- The pressure-tight cup of a removable scooter battery, open at the top. 10,000 a year.
- Datum: the middle of its underside; Z up.
- Contents: twelve cells, 18.4 x 65 mm, three by four at 19.6 mm pitch, lower ends at Z 5.8. Under their 0.3 mm strips, 2 mm stays free for gas. A tray carries them, with its underside at Z 7.3; leave X, Y = -9.8, ±19.6 and 9.8, 19.6 open below it. Soft resin fills round the cells.
- Lid: rests at Z 84, with four 2.2 mm tapping screws at X ±31.3, Y ±41.1. Its skirt lies 3.65 mm inside the case's outer face and carries a 2 mm O-ring.
- Bay: 70 x 89.8 mm. Below, 9 mm is free near the middle.
- Water: 0.5 MPa outside. The cells give off up to 36 W, which must reach the water.
- It is pulled out downward by a 3 mm cord at Y 22.5, with about 60 N.
- It must not feed a cell fire.

Outside pressure and a possible cell fire settle the material: flame-retardant PBT-GF30, which is stiff and takes up little water. It is injection moulded as a cup 67.6 x 87.2 x 84 mm, with 3.5 mm walls that widen slightly upward, so it leaves its mould easily.

Flat walls would bow at 0.5 MPa. Ribs stand in the gaps between the cells, three on each long side and two on each short one, so they cost no room. They also carry heat from the resin to the wetted wall.

A ledge 1 mm wide carries the tray at Z 7.3. Three posts prop the floor against the tray, at the places that needn't stay open.

At the mouth the wall steps back to 2.1 mm. That leaves 1.55 mm for the O-ring, a squeeze of 22%. Screw bosses sit outside the seal, at the corners.

An eye under the floor, with a 4 mm hole, takes the cord at Y 22.5.

The part in CadQuery (millimetres):

```python
"""Battery case. Ribbed between the cells against the water's pressure, and stepped at the mouth for the lid's O-ring.
A ledge carries the cell tray over the plenum, and three posts prop the floor against it. An eye under the floor carries the pull cord at Y 22.5."""

import math
from itertools import product as grid
import cadquery as cq

SIDES = (1, -1)
draft, fine_draft = 0.7, 0.55
small_pilot = 1.7
box_y = 49
socket_y = 46
battery_y = 72.5
cell_l = 65
cell_pitch = 19.6
strip_t = 0.3
case_w = 67.6
case_l = 87.2
case_r = 14.2
case_h = 84
case_wall = 3.5
case_foot_r, case_ledge, plenum = 7, 1, 2  # the plenum is the free room under the lower strips
case_rim = 2.1
case_groove = 2.7
case_screws, case_boss_d, case_boss_h = list(grid((31.3, -31.3), (41.1, -41.1))), 5, 10
loop_eye_z = -3.8
loop_eye_d = 4
loop_eye_t = 4
cell_z = case_wall + plenum + strip_t
cells_top = cell_z + cell_l
tray_z = cell_z + 1.5
chimneys = [(x * cell_pitch / 2, y * cell_pitch) for x, y in ((-1, 1), (-1, -1), (1, 1))]  # the places that stay open below the tray, for a venting cell's gas
floor_posts = [p for p in grid((-cell_pitch / 2, cell_pitch / 2), (-cell_pitch, 0, cell_pitch)) if p not in chimneys]
spigot_y = box_y + socket_y - battery_y


def rod(start, end, d, taper):
    """A round of diameter d at its start, narrowing by taper degrees toward its end."""
    way = cq.Vector(*end) - cq.Vector(*start)
    less = way.Length * math.tan(math.radians(taper))
    return cq.Solid.makeCone(d / 2, d / 2 - less, way.Length, cq.Vector(*start), way)


def post(at, z0, z1, d, taper):
    return rod((*at, z0), (*at, z1), d, taper)


def rib(a, b, root, z0, z1, taper=draft):
    """A drafted wall from a to b, as thick as root at z0."""
    way = cq.Vector(b[0] - a[0], b[1] - a[1], 0)
    middle = ((a[0] + b[0]) / 2, (a[1] + b[1]) / 2, z0)
    plane = cq.Plane(origin=middle, xDir=way, normal=(0, 0, 1 if z1 > z0 else -1))
    return cq.Workplane(plane).rect(way.Length, root).extrude(abs(z1 - z0), taper=taper)


def pilot_hole(at, mouth, end, d):
    """A cored hole for a self-tapping screw."""
    return post(at, mouth, end, d + 0.1, fine_draft)


def case_size(inset, z):
    """Width, length and corner radius at height z, so far inside the case's drafted skin."""
    less = inset - z * math.tan(math.radians(fine_draft))
    return case_w - 2 * less, case_l - 2 * less, case_r - less


def case_slab(inset, z0, z1, taper=-fine_draft):
    w, l, r = case_size(inset, z0)
    outline = cq.Sketch().rect(w, l).vertices().fillet(r)
    return cq.Workplane("XY", origin=(0, 0, z0)).placeSketch(outline).extrude(z1 - z0, taper=taper)


def case_ribs():
    x, y, reach, root = case_w / 2 - 1.8, case_l / 2 - 1.8, 5.2, 2.6
    return [*(rib((s * (x - reach), k * cell_pitch), (s * x, k * cell_pitch), root, case_wall - 0.5, cells_top, fine_draft) for s, k in grid(SIDES, (-1, 0, 1))),
            *(rib((k * cell_pitch, s * (y - reach)), (k * cell_pitch, s * y), root, case_wall - 0.5, cells_top, fine_draft) for s, k in grid(SIDES, (-0.5, 0.5)))]


def loop_eye_hole():
    return rod((loop_eye_t, spigot_y, loop_eye_z), (-loop_eye_t, spigot_y, loop_eye_z), loop_eye_d, fine_draft)


foot = loop_eye_z - 4.2
under_tray = (
    case_slab(case_wall + case_ledge, case_wall, tray_z + 1)
    .faces("<Z").edges().fillet(case_foot_r - case_wall - case_ledge)
)

case = case_slab(0, 0, case_h).faces("<Z").edges().fillet(case_foot_r)
for x, y in case_screws:
    case = case.union(cq.Workplane(obj=post((x, y), case_h, case_h - case_boss_h, case_boss_d, draft)))
    case = case.union(rib((x, y), (x - math.copysign(2.5, x), y - math.copysign(2.5, y)), case_boss_d - 0.4, case_h, case_h - case_boss_h))

eye = (
    cq.Workplane("YZ", origin=(-loop_eye_t, 0, 0))
    .polyline([(spigot_y - 8, 1), (spigot_y - 4.5, foot), (spigot_y + 4.5, foot), (spigot_y + 8, 1)])
    .close()
    .extrude(2 * loop_eye_t)
    .faces("<Z").edges("|X").fillet(4)
    .intersect(rib((0, spigot_y - 10), (0, spigot_y + 10), loop_eye_t, 1, foot - 1))
)
case = case.union(eye)

case = (
    case.cut(under_tray)
    .cut(case_slab(case_wall, tray_z, case_h + 1))
    .cut(case_slab(case_rim, case_h - case_groove, case_h + 1))
    .cut(case_slab(case_rim, case_h - 0.8, case_h + 0.2, -25))
)

for wall in case_ribs():
    case = case.union(wall)
for p in floor_posts:
    case = case.union(cq.Workplane(obj=post(p, case_wall, tray_z, 5, draft)))

case = case.cut(cq.Workplane(obj=loop_eye_hole()))
for p in case_screws:
    case = case.cut(cq.Workplane(obj=pilot_hole(p, case_h, case_h - case_boss_h + 2, small_pilot)))

result = case
```
